- Softens the end of each cut in pruning shears, where users now feel a jolt in the wrist.
- It sits in a drilled pocket in one aluminium handle: 8.5 mm in diameter, 6 mm deep, with a drill point below. Datum: the pocket's mouth.
- The other handle's flat face swings toward it about a pivot 22.4 mm to the side. It stops level with the mouth, where metal faces meet and take the rest of the force.
- Cushioning should begin about 5° before that stop.
- It must stay in without glue or screws, and go in by hand press.
- Hundreds of cuts an hour; grease, sap, water, frost and summer sun.
- 50,000 a year.

Five degrees at 22.4 mm is a travel of 2 mm, so the head stands 2 mm out of the pocket. Nitrile rubber stands the grease and springs back.

At the stop, the whole head has been pushed level with the mouth. Rubber hardly changes its volume, so it needs somewhere to go. The head is 8 mm across and fits inside the 8.5 mm pocket. The stem is only 7 mm, which leaves a gap of (56.7 − 38.5) mm² × 6 mm = 109 mm³, less the ribs, for a dome of about 58 mm³.

Six ribs on the stem hold the piece. They measure 9 mm over their tops at the mouth, so each is squeezed by 0.25 mm. They taper to 8.5 mm at the bottom, which lets the stem start easily, and air escapes between them.

The piece is compression moulded, and the mould parts under the dome.

The model, in CadQuery:

```python
"""Bumper. The ribs are drawn free; they are squeezed to the pocket's size."""

import math

import cadquery as cq

BUMPER_HEAD = (8, 2, 0.2)
POCKET_L = 6
STEM_D, RIBS, RIB_R, RIBS_D = 7, 6, 0.7, 9  # the bumper's ribs grip the pocket, and leave room to swell and a way for air


def domed(diameter, height, rim):
    """A round head that bears on z = 0."""
    rise = height - rim
    radius = ((diameter / 2) ** 2 + rise**2) / (2 * rise)
    half = math.asin(diameter / 2 / radius) / 2
    middle = (radius * math.sin(half), height - radius + radius * math.cos(half))
    return (
        cq.Workplane("XZ")
        .lineTo(diameter / 2, 0)
        .lineTo(diameter / 2, rim)
        .threePointArc(middle, (0, height))
        .close()
        .revolve()
    )


stem = cq.Workplane("XY").circle(STEM_D / 2).extrude(-POCKET_L)
rib = cq.Solid.makeCone(RIB_R - 0.25, RIB_R, POCKET_L, pnt=cq.Vector(0, 0, -POCKET_L))
ribs = (
    cq.Workplane("XY")
    .polarArray(RIBS_D / 2 - RIB_R, 0, 360, RIBS)
    .eachpoint(lambda loc: rib.moved(loc))
)

result = domed(*BUMPER_HEAD).union(stem).union(ribs)
```
